A surveying instrument levels on three screws, each ending in a hardened steel ball 7 mm across. The balls stand on a 60 mm radius about the middle of an aluminium foot plate. Design the piece that each ball stands in. Heights are from the tripod head.

- It sits in a round pocket 12.1 mm across, open at the top, with its floor at 2 mm.
- The ball's centre must lie at 8.7 mm.
- Together, the three pieces must hold the instrument's centre without sideways play, yet let the plates above and below grow by different amounts with heat.
- The ball turns, and tilts by up to 6.5°.
- A retaining cup round the ball comes down to 9.8 mm; stay clear of it.
- Load on one ball: 80 N standing, 270 N when set down hard.
- Grit and rain get in.
- 1,500 a year.

A cone would fix each ball fully, and three cones would fight when the plates grow. A straight groove that points at the middle leaves each ball free along one line only, and three such lines fix the centre.

The groove is 90° wide. A 3.5 mm ball radius puts its root 3.5 × √2 = 4.95 mm under the ball's centre, at 3.75 mm. The seat is 12 mm across, which leaves room for adhesive, and runs from 2 to 7 mm. The ball touches 0.8 mm below the rim, 1.75 mm of steel remain under the root, and the cup stays 2.8 mm away.

At 80 N each flank carries 57 N, a contact pressure of about 2.2 GPa. Soft stainless would dent, so the piece is 420, turned, grooved and hardened to 52 HRC. A hard set-down reaches about 3.3 GPa and may leave a faint mark.

The part in build123d (millimetres):

```python
"""Foot seat."""

import math
from build123d import *

CUT = Mode.SUBTRACT
BALL_R = 3.5
BALL_Z = 8.7
VEE_D, VEE_Z = 12, (2, 7)  # hardened seats, whose 90 degree grooves point at the middle
VEE_ROOT = BALL_Z - BALL_R * math.sqrt(2)


def outline(corners):
    """A polygon through (x, y), or (x, y, radius) where the corner is round."""
    with BuildSketch() as sketch:
        Polygon(*[c[:2] for c in corners], align=None)
        for x, y, radius in (c for c in corners if len(c) > 2):
            fillet(sketch.vertices().sort_by_distance((x, y, 0))[0], radius)
    return sketch.sketch


def half_section(profile):
    """A turned piece's section through (r, z); a third number chamfers the corner, or rounds it if negative."""
    with BuildSketch() as sketch:
        Polygon(*[p[:2] for p in profile], align=None)
        for r, z, size in (p for p in profile if len(p) > 2):
            corner = sketch.vertices().sort_by_distance((r, z, 0))[0]
            chamfer(corner, size) if size > 0 else fillet(corner, -size)
    return sketch.sketch


def turn(profile, mode=Mode.ADD):
    revolve(Plane.XZ * half_section(profile), Axis.Z, mode=mode)


def prism(sketch, z0, z1, plane=Plane.XY, taper=0.0, mode=Mode.ADD):
    """Extrudes from z0 to z1; with a taper it narrows toward z1."""
    if z1 < z0 and taper:
        plane, sketch, z0, z1 = Plane(plane.origin, plane.x_dir, -plane.z_dir), sketch.mirror(Plane.XZ), -z0, -z1
    for face in (plane.offset(z0) * sketch).faces():
        face = face if face.normal_at().dot(plane.z_dir) > 0 else -face
        extrude(face, z1 - z0, taper=taper, mode=mode)


VEE_SEAT = [(0, VEE_Z[0]), (VEE_D / 2, VEE_Z[0], 0.4), (VEE_D / 2, VEE_Z[1]), (0, VEE_Z[1])]

with BuildPart() as seat:
    turn(VEE_SEAT)
    prism(outline([(0, VEE_ROOT), (5, VEE_ROOT + 5), (-5, VEE_ROOT + 5)]), -VEE_D, VEE_D, Plane.YZ, mode=CUT)

result = seat.part
```
